This is the middle section of a small servo's case, with motor and sensor hung below and gears above. Datum: centre of the servo's underside, z up, output axis at x -11.

- Cover joint z 3, top-case joint z 12.3, both about 44 x 23 mm.
- Motor 15.5 x 10 mm at x 9.9, seated at z 11.3: hub 4.5 mm, M1.6 threads at y ±5.5, pinion up to z 13.6.
- Potentiometer 11 mm square at x -11, with 5 mm bush, 4 mm shaft, and screw ear at x -3.6.
- Output bearing, 6 mm bore, from z 13.85; 110 N radial. The gear round it has a 12 mm hub from z 13.85 and a 19 mm wheel from z 14.85.
- Fixed gear pins, 1.47 mm, at x 0.7 and 9.9. Their gears rest at z 12.2 and 16.5. The first carries a 16.1 mm wheel at z 12.3. The second carries a 15.8 mm wheel from z 13.5, with a 7.5 mm hollow in its underside up to z 16.6.
- Stop pin, 1.52 mm, radius 7 about the output, tip z 12.85: halt it 95° either side of -x, at 106 N.
- Case screws, 2 mm, at x ±19.2, y ±8.65.
- Lead grommet 5.6 x 3 mm, centred at z 3.4, -x end.
- Control board 18.5 x 20.2 x 0.8 mm, x -17 to 1.5, lying on the cover's lip at z 4: keep it from lifting.

We need 20,000 a year.

With this many seats on two sides of one deck, and 20,000 a year, I mould it in PA6-GF30. Walls are 1.2 mm and the deck is 1 mm, dished by 0.2 mm under the 16.1 mm wheel.

The bearing runs on a hollow twelve-sided boss, 5.98 mm over its corners, so the gear goes on by hand. Its 7 mm shoulder supports the inner ring, and the sensor shaft passes through. At 110 N the boss bends at about 10 MPa.

The far pin sits directly over the motor pinion, so it stands on a bridge whose underside is at z 14, 0.4 mm above the pinion. The bridge is open towards the 16.1 mm wheel, which slides in under it.

The stop ribs are 1.6 mm thick. Alone, 106 N acting 1.4 mm up would bend one at about 97 MPa. A 1.2 mm brace running 2.6 mm back from each brings that below 45 MPa.

Pin and bush seats are polygons whose flats yield as the part goes in.

CAD program (CadQuery, mm):

```python
"""Middle case."""

import math
import cadquery as cq

LENGTH = 44.1
WIDTH = 23
CORNER_R = 1
DRAFT, DEEP_DRAFT, LIP_DRAFT = 1, 0.6, 2
WALL, FLOOR, DECK, RIB = 1.2, 1, 1, 0.9
COVER_Z = 3
DECK_Z = 12.3
LIP_W, LIP_H, LIP_PLAY = 0.85, 1, 0.1  # stepped joints
LEAD_IN, INSIDE_R, FLOOR_R = 0.3, 0.6, 0.3
CRUSH = 0.08
BOSS_SIDES = 12
PIN_CRUSH, PIN_SIDES = 0.02, 6  # a light push fit, as a core pin holds so small a hole closely and the pins are shut in at both ends
UNDER_DECK_Z = DECK_Z - DECK
SCREW_INSET = 2.85
SCREW_BOSS_R = 2
SCREW_HOLE_D = 2.2
SCREW_SPOTS = [(i * (LENGTH / 2 - SCREW_INSET), j * (WIDTH / 2 - SCREW_INSET)) for i in (-1, 1) for j in (-1, 1)]
SHIFT = 0.35
PIN_CENTRES, OUTPUT_CENTRES = 9.2, 11.7
WHEEL_GAP = 0.35
WHEEL_1_ROCK = 0.05
GAP = 0.25  # between what turns and the case


def wheel(module, small, large, centres):
    """Module, teeth and shift of the wheel that gives those centres with a pinion shifted against undercut."""
    return module, large, round(centres / module - (small + large) / 2 - SHIFT, 2)


WHEEL_1 = wheel(0.3, 9, 52, PIN_CENTRES)  # module 0.3 is the finest hob
WHEEL_1_W = 0.8
WHEEL_2_W = 1
THRUST = 0.1


def tip_d(gear):
    module, teeth, shift = gear
    return module * teeth + 2 * module * (1 + shift)


OUTPUT_X = -11
MIDDLE_X = OUTPUT_X + OUTPUT_CENTRES
FAR_X = MIDDLE_X + PIN_CENTRES
WHEEL_1_Z = DECK_Z  # it runs over a shallow dish in the deck
WHEEL_2_Z = WHEEL_1_Z + WHEEL_1_W + WHEEL_GAP + WHEEL_1_ROCK
OUTPUT_Z = WHEEL_2_Z + WHEEL_2_W + WHEEL_GAP
HOLLOW_2_H = 3.1
PINION_1_Z = WHEEL_1_Z - THRUST
PINION_2_Z = WHEEL_2_Z + HOLLOW_2_H - THRUST
DISH_Z, THRUST_LAND_D = PINION_1_Z - THRUST, 2.4  # the land carries pinion 1 inside the roots of its teeth
PIN_D = 1.47
PIN_BOSS_D = 3.2
MIDDLE_PIN_Z = 10.3
FAR_PIN_Z = 14.8
BRIDGE_D, BRIDGE_UNDER_Z, BRIDGE_TOP_Z = 6.8, 14, 15
WHEEL_1_SHIFT, SHIFT_PLAY = 0.5, 0.05  # gear 1 is lowered this far off its pin and slides under the bridge
SHOULDER_D = 7
OUTPUT_HUB_H = 1
TRAVEL, OVERTRAVEL = 90, 5  # to each side
STOP_PIN_D = 1.52
STOP_PIN_R = 7
STOP_RIB_W, STOP_RIB_R0, STOP_RIB_R1, STOP_RIB_TOP_Z = 1.6, 6.3, 9.9, OUTPUT_Z - GAP
STOP_BRACE_W, STOP_BRACE_L = 1.2, 2.6  # backs each rib where the pin strikes it
BEARING_BORE = 6
BEARING_W = 2.5
DECK_BOSS_PLAY = 0.02  # over the boss's corners: the gear is put on by hand, and no pressing force passes through the balls
LOWER_BEARING_Z = OUTPUT_Z - OUTPUT_HUB_H
SEAT_CHAMFER = 0.2
DECK_BOSS_Z = LOWER_BEARING_Z + BEARING_W - GAP
MOTOR_D = 15.5
MOTOR_HUB_D = 4.5
MOTOR_SCREW_PITCH = 11
MOTOR_SCREW_HOLE_D = 1.8
MOTOR_SPOT_D = 3.2
MOTOR_SPOT_H = 0.2
WELL_PLAY = 0.1
HUB_PLAY = 0.03
MOTOR_SCREW_SPOTS = [(FAR_X, side * MOTOR_SCREW_PITCH / 2) for side in (-1, 1)]
POT_W = 11
POT_H = 4.5
POT_PLAY = 0.1
POT_BUSH_D, POT_BUSH_H = 5, 0.7  # centres it under the bearing boss
POT_EAR_X = 7.4
POT_EAR_T = 0.7
POT_BOSS_D = 3.5
POT_SCREW_D = 1.7
POT_PILOT_D = 1.4
POT_PILOT_L = 3.8
POCKET_H = 3
POT_WAY_D = 4.2
POT_Z = UNDER_DECK_Z - POT_H
BOARD_T = 0.8
BOARD_Z = COVER_Z + LIP_H
BOARD_BACK_Z, BOARD_PLAY = BOARD_Z + BOARD_T, 0.25
LEDGE_Z, LEDGE_XS, LEDGE_REACH = BOARD_BACK_Z + BOARD_PLAY, (-15.5, -2), 1.2
LEAD_D = 1.2
LEAD_Z = BOARD_Z - LEAD_D / 2
NOTCH_W = 5.6
NOTCH_H = 3


def lean(height, angle=DRAFT):
    return height * math.tan(math.radians(angle))


def turned(profile):
    """A solid of revolution about z, from (diameter, z) corners."""
    return cq.Workplane("XZ").polyline([(d / 2, z) for d, z in profile]).close().revolve(360, (0, 0, 0), (0, 1, 0))


def cone(x, y, z0, z1, r0, r1):
    """An upright cone from radius r0 at z0 to r1 at z1."""
    return cq.Workplane(obj=cq.Solid.makeCone(r0, r1, z1 - z0, cq.Vector(x, y, z0)))


def polygon_seat(d, z0, z1, sides, crush=CRUSH):
    """The room for a pressed-in part of that diameter, with its lead-in at z0."""
    r, way = (d - crush) / 2, math.copysign(1, z1 - z0)
    lead = min(LEAD_IN, d / 6)
    return (
        cq.Workplane(origin=(0, 0, z0))
        .transformed(rotate=(0, 0, 180 / sides))
        .polygon(sides, 2 * r / math.cos(math.pi / sides))
        .extrude(z1 - z0)
        .union(turned([(0, z0), (2 * (r + lead), z0), (2 * (r - lead), z0 + 2 * way * lead), (0, z0 + 2 * way * lead)]))
    )


def room_outline(z, inset, inside_r):
    """The inside of the case walls, which passes round the four screw bosses."""
    boss = SCREW_BOSS_R + inset
    x1, y1 = LENGTH / 2 - WALL - inset, WIDTH / 2 - WALL - inset
    x0, y0 = LENGTH / 2 - SCREW_INSET - boss, WIDTH / 2 - SCREW_INSET - boss
    corners = [
        (x1, y0), (x0, y0), (x0, y1),
        (-x0, y1), (-x0, y0), (-x1, y0),
        (-x1, -y0), (-x0, -y0), (-x0, -y1),
        (x0, -y1), (x0, -y0), (x1, -y0),
    ]

    def on_wall(v):
        return max(abs(v.X) - LENGTH / 2, abs(v.Y) - WIDTH / 2) > -WALL - inset - LIP_PLAY

    face = cq.Face.makeFromWires(cq.Wire.makePolygon([cq.Vector(x, y, z) for x, y in corners], close=True))
    face = face.fillet2D(boss, [v for v in face.Vertices() if not on_wall(v)])
    face = face.fillet2D(inside_r, [v for v in face.Vertices() if on_wall(v)])
    return face.outerWire()


def room_prism(z, height, inset, angle):
    """That outline drawn up or down from z, narrowing by its draft."""
    narrowing = lean(abs(height), angle)
    start = room_outline(z, inset, INSIDE_R)
    end = room_outline(z + height, inset + narrowing, INSIDE_R - narrowing)
    return cq.Workplane(obj=cq.Solid.makeLoft([start, end], True))


def notch():
    """The opening for the grommet, through the wall at the output end."""
    return cq.Workplane("YZ", origin=(-LENGTH / 2 - WALL, 0, LEAD_Z)).rect(NOTCH_W, NOTCH_H).extrude(3 * WALL)


def lower_room():
    """The hollow of the middle case, less motor well, sensor pocket, bosses and the board's ledges."""
    well_r, well_h = MOTOR_D / 2 + WELL_PLAY, UNDER_DECK_Z - LEDGE_Z
    room = room_prism(COVER_Z, UNDER_DECK_Z - COVER_Z, 0, DEEP_DRAFT).faces(">Z").edges().fillet(FLOOR_R)

    # ledges, and the ribs that tie the well to the walls
    ledges = (
        cq.Workplane(origin=(0, 0, LEDGE_Z))
        .pushPoints([(x, side * WIDTH / 2) for x in LEDGE_XS for side in (-1, 1)])
        .rect(RIB, 2 * (WALL + LEDGE_REACH))
        .extrude(well_h, taper=-DEEP_DRAFT)
    )
    cross_rib = cq.Workplane(origin=(FAR_X, 0, LEDGE_Z)).rect(RIB, WIDTH).extrude(well_h, taper=-DEEP_DRAFT)
    end_rib = cq.Workplane(origin=(LENGTH / 2, 0, LEDGE_Z)).rect(LENGTH - 2 * FAR_X, RIB).extrude(well_h, taper=-DEEP_DRAFT)
    room = room.cut(ledges).cut(cross_rib).cut(end_rib)

    well_wall_r = well_r + RIB + lean(well_h, DEEP_DRAFT)
    room = room.cut(cone(FAR_X, 0, LEDGE_Z, UNDER_DECK_Z, well_wall_r, well_wall_r + lean(well_h, DEEP_DRAFT)))
    room = room.cut(
        cq.Workplane(origin=(MIDDLE_X, 0, MIDDLE_PIN_Z - FLOOR)).circle(PIN_BOSS_D / 2).extrude(UNDER_DECK_Z - MIDDLE_PIN_Z + FLOOR)
    )
    pocket_w = POT_W + 2 * POT_PLAY
    pocket_plane = cq.Workplane(origin=(OUTPUT_X, 0, UNDER_DECK_Z))
    room = room.cut(pocket_plane.rect(pocket_w + 2 * RIB, pocket_w + 2 * RIB).extrude(-POCKET_H))
    room = room.cut(
        cone(OUTPUT_X + POT_EAR_X, 0, POT_Z + POT_EAR_T, UNDER_DECK_Z, POT_BOSS_D / 2, POT_BOSS_D / 2 + lean(POT_H))
    )
    room = room.union(cq.Workplane(origin=(OUTPUT_X, 0, UNDER_DECK_Z)).rect(pocket_w, pocket_w).extrude(-POCKET_H))

    mouth = 2 * (well_r + lean(well_h, DEEP_DRAFT))
    well = turned([(0, LEDGE_Z), (mouth + LEAD_IN, LEDGE_Z), (mouth, LEDGE_Z + LEAD_IN), (2 * well_r, UNDER_DECK_Z), (0, UNDER_DECK_Z)])
    return room.union(well.translate((FAR_X, 0, 0)))


def pinion_way():
    """The hole for the motor's hub, which runs on up to the underside of the bridge."""
    hub = MOTOR_HUB_D + 2 * HUB_PLAY
    return turned([(0, UNDER_DECK_Z), (hub + LEAD_IN, UNDER_DECK_Z), (hub, UNDER_DECK_Z + LEAD_IN / 2), (hub, DECK_Z), (hub - LEAD_IN, BRIDGE_UNDER_Z), (0, BRIDGE_UNDER_Z)])


def wheel_1_room(z, height):
    """The room that wheel 1 needs, on its pin and on its way there."""
    on_pin = cq.Workplane(origin=(MIDDLE_X, 0, z)).circle(tip_d(WHEEL_1) / 2 + GAP).extrude(height)
    on_way = cq.Workplane(origin=(MIDDLE_X - WHEEL_1_SHIFT, 0, z)).circle(tip_d(WHEEL_1) / 2 + SHIFT_PLAY).extrude(height)
    return on_pin.union(on_way)


boss_d = BEARING_BORE - DECK_BOSS_PLAY
raised = (  # what stands on the deck beside wheel 1
    cq.Workplane(origin=(OUTPUT_X, 0, LOWER_BEARING_Z))
    .transformed(rotate=(0, 0, 180 / BOSS_SIDES))
    .polygon(BOSS_SIDES, boss_d)
    .extrude(DECK_BOSS_Z - LOWER_BEARING_Z)
    .faces(">Z")
    .edges()
    .chamfer(SEAT_CHAMFER)
    .union(cq.Workplane(origin=(OUTPUT_X, 0, DECK_Z)).circle(SHOULDER_D / 2).extrude(LOWER_BEARING_Z - DECK_Z))
    .union(cone(FAR_X, 0, DECK_Z, BRIDGE_TOP_Z, BRIDGE_D / 2, BRIDGE_D / 2 - lean(BRIDGE_TOP_Z - DECK_Z)))
    .cut(wheel_1_room(DECK_Z, BRIDGE_TOP_Z - DECK_Z))
    .union(cq.Workplane(origin=(FAR_X, 0, BRIDGE_UNDER_Z)).circle(PIN_BOSS_D / 2).extrude(PINION_2_Z - BRIDGE_UNDER_Z))
)

case = (
    cq.Workplane(origin=(0, 0, COVER_Z))
    .placeSketch(cq.Sketch().rect(LENGTH, WIDTH).vertices().fillet(CORNER_R))
    .extrude(DECK_Z - COVER_Z, taper=DEEP_DRAFT)
    .cut(lower_room())
    .cut(notch())
)

# Lip that locates the top case
case = case.union(room_prism(DECK_Z, LIP_H, LIP_PLAY, LIP_DRAFT))
case = case.cut(room_prism(DECK_Z + LIP_H, -LIP_H, LIP_PLAY + LIP_W, DRAFT))

# Dish and thrust land for gear 1, bearing boss, bridge and the two braced stop ribs
case = case.cut(wheel_1_room(DISH_Z, DECK_Z - DISH_Z))
case = case.union(cq.Workplane(origin=(MIDDLE_X, 0, DISH_Z)).circle(THRUST_LAND_D / 2).extrude(PINION_1_Z - DISH_Z))
case = case.union(raised)
for side in (-1, 1):
    stop = (
        cq.Workplane(origin=(OUTPUT_X, 0, DECK_Z))
        .transformed(rotate=(0, 0, 180 + side * (TRAVEL + OVERTRAVEL)))
        .moveTo((STOP_RIB_R0 + STOP_RIB_R1) / 2, side * (STOP_PIN_D + STOP_RIB_W) / 2)
        .rect(STOP_RIB_R1 - STOP_RIB_R0, STOP_RIB_W)
        .extrude(STOP_RIB_TOP_Z - DECK_Z)
        .moveTo(STOP_PIN_R, side * (STOP_PIN_D + STOP_RIB_W + STOP_BRACE_L) / 2)
        .rect(STOP_BRACE_W, STOP_RIB_W + STOP_BRACE_L)
        .extrude(STOP_RIB_TOP_Z - DECK_Z)
    )
    case = case.union(stop)

# Holes
case = case.cut(pinion_way().translate((FAR_X, 0, 0)))
case = case.cut(
    cone(OUTPUT_X, 0, UNDER_DECK_Z, DECK_BOSS_Z, POT_WAY_D / 2 + lean(DECK_BOSS_Z - UNDER_DECK_Z), POT_WAY_D / 2)
)
case = case.cut(
    polygon_seat(POT_BUSH_D, UNDER_DECK_Z, UNDER_DECK_Z + POT_BUSH_H + POT_PLAY, BOSS_SIDES).translate((OUTPUT_X, 0, 0))
)
for x, top, bottom in ((MIDDLE_X, PINION_1_Z, MIDDLE_PIN_Z), (FAR_X, PINION_2_Z, FAR_PIN_Z)):
    case = case.cut(polygon_seat(PIN_D, top, bottom, PIN_SIDES, PIN_CRUSH).translate((x, 0, 0)))
case = (
    case.copyWorkplane(cq.Workplane(origin=(0, 0, DECK_Z)))
    .pushPoints(MOTOR_SCREW_SPOTS)
    .cboreHole(MOTOR_SCREW_HOLE_D, MOTOR_SPOT_D, MOTOR_SPOT_H, DECK)
)
ear_plane = cq.Plane(origin=(OUTPUT_X + POT_EAR_X, 0, POT_Z + POT_EAR_T), xDir=(1, 0, 0), normal=(0, 0, -1))
case = (
    case.copyWorkplane(cq.Workplane(ear_plane))
    .pushPoints([(0, 0)])
    .cskHole(POT_PILOT_D, POT_SCREW_D, 60, POT_PILOT_L)
)
for x, y in SCREW_SPOTS:
    case = case.cut(cone(x, y, COVER_Z, DECK_Z, SCREW_HOLE_D / 2 + lean(DECK_Z - COVER_Z, DEEP_DRAFT), SCREW_HOLE_D / 2))

result = case
```
